Half a metre above its foot, a forklift mast is held to the chassis by a cross tie, which this part is. It takes the mast's forward pull, up to 50 kN in all.

Positions are from the mast's centre line (y) and the chassis' front edge (x, rearward):
- Two fixed rails, welded on: rear faces at x = 150, outer faces at |y| = 385.
- Chassis lugs under the tie, threaded M16 at x = 175 and 222, |y| = 382.
- Cylinders 60 mm across at (190, ±330), which sway by up to 2 mm.
- The moving mast reaches back to x = 150 between the rails; keep 25 mm for fingers.
- M20 x 1.5 cable entries at (217.5, ±151.3) and (200, 215).
- A switch underneath, with M5 screws at (185, 282) and (205, 282).
- Walls at x = 245 and |y| = 408.

300 a year, used indoors.

The pull should run straight from rail to bolt. Each end of the plate therefore wraps the rail's rear outer corner and continues as a 37 mm wide arm with both bolt holes on its middle line. At a 17.5 mm hole, 25 kN on 19.5 x 25.4 mm gives about 50 MPa.

I use 25.4 mm S355, laser cut, then drilled and tapped. It is thick enough for the M20 entries to hold in the plate itself, and the M5 holes stay blind, 14 mm deep from below.

Each cylinder stands in a 66 mm wide pocket, open toward the rail, with 3 mm of room. Between the pockets the front edge lies at x = 176, which keeps 26 mm to the moving mast and leaves a 67 mm strip across.

The rear edge lies at x = 243, 2 mm clear of the wall. The bolts have only 0.75 mm of play in their holes, so with the edge right on the wall, at x = 245, a wall welded 1 mm too far forward would keep them from entering. At x = 243 there are still 21 mm behind the rear bolts' centres, 1.2 times the hole.

The model, in CadQuery:

```python
"""Lower tie."""

import cadquery as cq

T13 = 12.7
T25 = 25.4
CLEAR = {3: 3.4, 4: 4.5, 5: 5.5, 6: 6.6, 8: 9, 10: 11, 12: 13.5, 16: 17.5}
ENTRY_D = 20
SHIM = 2
STEP_X = 245
WALL_GAP = 2  # behind the tie, for the scatter of the welded wall
RAIL_W = 147
RAIL_REAR = 150
OUTER_Y = 385
RAIL_X = RAIL_REAR - RAIL_W / 2
TIE_Y = 400
TIE_FRONT, BARREL_ROOM = RAIL_REAR + 26, 3  # the inner mast passes the ties with a finger's gap (ISO 13854)
TIE_BOLTS = [(x, y) for y in (-382, 382) for x in (175, 222)]
CYL_X = 190
CYL_Y = 330
BARREL_D = 60
SHEAVE_X = 155
SHEAVE_Y = 200
SHEAVE_D = 112
SHEAVE_W = 44
PULLEY_W = 20
CHAIN_T = 12
CHAIN_R = (SHEAVE_D + CHAIN_T) / 2 + 0.5
HANGER_IN = SHEAVE_W / 2 + SHIM
PULLEY_Y = SHEAVE_Y - HANGER_IN - T13 - SHIM - PULLEY_W / 2
LIMIT_AT, LIMIT_PITCH, LIMIT_LEAD = (195, 282), 20, (200, 215)  # switches under the ties see the inner rail until its foot has passed
SIDES = (-1, 1)


def pair(pitch, middle=(0, 0)):
    return [(middle[0] + a * pitch / 2, middle[1]) for a in SIDES]


def both(*half):
    """Corners on one side of the u axis, and their mirror images."""
    return [*half, *[(c[0], -c[1], *c[2:]) for c in reversed(half) if c[1]]]


REAR_CHAIN = SHEAVE_X + CHAIN_R
LIMIT_SCREWS = pair(LIMIT_PITCH, LIMIT_AT)
MIDDLE_ENTRIES = [(REAR_CHAIN, s * PULLEY_Y) for s in SIDES]
LOWER_ENTRIES = [*MIDDLE_ENTRIES, LIMIT_LEAD]


def tie_plate(rear):
    r = BARREL_D / 2 + BARREL_ROOM
    corners = both((TIE_FRONT, CYL_Y - r, 3), (CYL_X + r, CYL_Y - r, r - 1), (CYL_X + r, CYL_Y + r, r - 1), (RAIL_REAR, CYL_Y + r),
        (RAIL_REAR, OUTER_Y), (RAIL_X, OUTER_Y), (RAIL_X + 20, TIE_Y, 10), (rear, TIE_Y, 6))
    plate = cq.Workplane("XY").polyline([c[:2] for c in corners]).close().extrude(T25)
    for x, y, radius in (c for c in corners if len(c) == 3):
        plate = plate.edges(cq.selectors.NearestToPointSelector((x, y, T25 / 2))).fillet(radius)
    return plate


def make_lower_tie():
    tie = (
        tie_plate(STEP_X - WALL_GAP)
        .faces(">Z").workplane(origin=(0, 0, 0))
        .pushPoints(LOWER_ENTRIES).hole(ENTRY_D)
        .faces(">Z").workplane(origin=(0, 0, 0))
        .pushPoints(TIE_BOLTS).hole(CLEAR[16])
    )
    limit_holes = cq.Workplane("XY").pushPoints(LIMIT_SCREWS).circle(5 / 2).extrude(14)
    return tie.cut(limit_holes)


result = make_lower_tie()
```
